A polypropylene suction manifold on a crop sprayer has a straight main bore that is cored from both ends, and each end has to be shut for good. The body is 18 mm across. Its bore is 13.5 mm at the mouth and narrows inward by 0.5 degrees a side. The closure sees pesticide, a few kilopascals of liquid head and slight suction from the pumps, and it must not leak liquid or draw air. The nearest hose branch, 7 mm in bore, is centred 14 mm from the end and has to stay clear. 10,000 are needed a year.

A permanent seal against both liquid and air points to a weld, so the plug is polypropylene like the manifold. It is injection-moulded.

The spigot is 13.5 mm at its root and 13.38 mm at its tip, which follows the taper of the bore. It therefore touches along its whole length. At 7 mm long it centres itself and stops about 3.5 mm short of the branch's edge.

A head 2 mm thick and 18 mm across covers the end of the body and sets the depth. I core the spigot out to leave a ring about 2 mm thick. A solid one would be 13.5 mm thick, and it would sink and pull away from the bore as it cooled.

CAD program (CadQuery, mm):

```python
"""Manifold plug."""

import cadquery as cq

MANIFOLD_D = 18


def make_manifold_plug():
    profile = [(0, 2), (MANIFOLD_D / 2 - 0.1, 2), (MANIFOLD_D / 2, 0), (6.75, 0), (6.69, -7), (4.9, -7), (4.7, 0), (0, 0)]
    return cq.Workplane("XZ").polyline(profile).close().revolve(360, (0, 0, 0), (0, 1, 0))


result = make_manifold_plug()
```
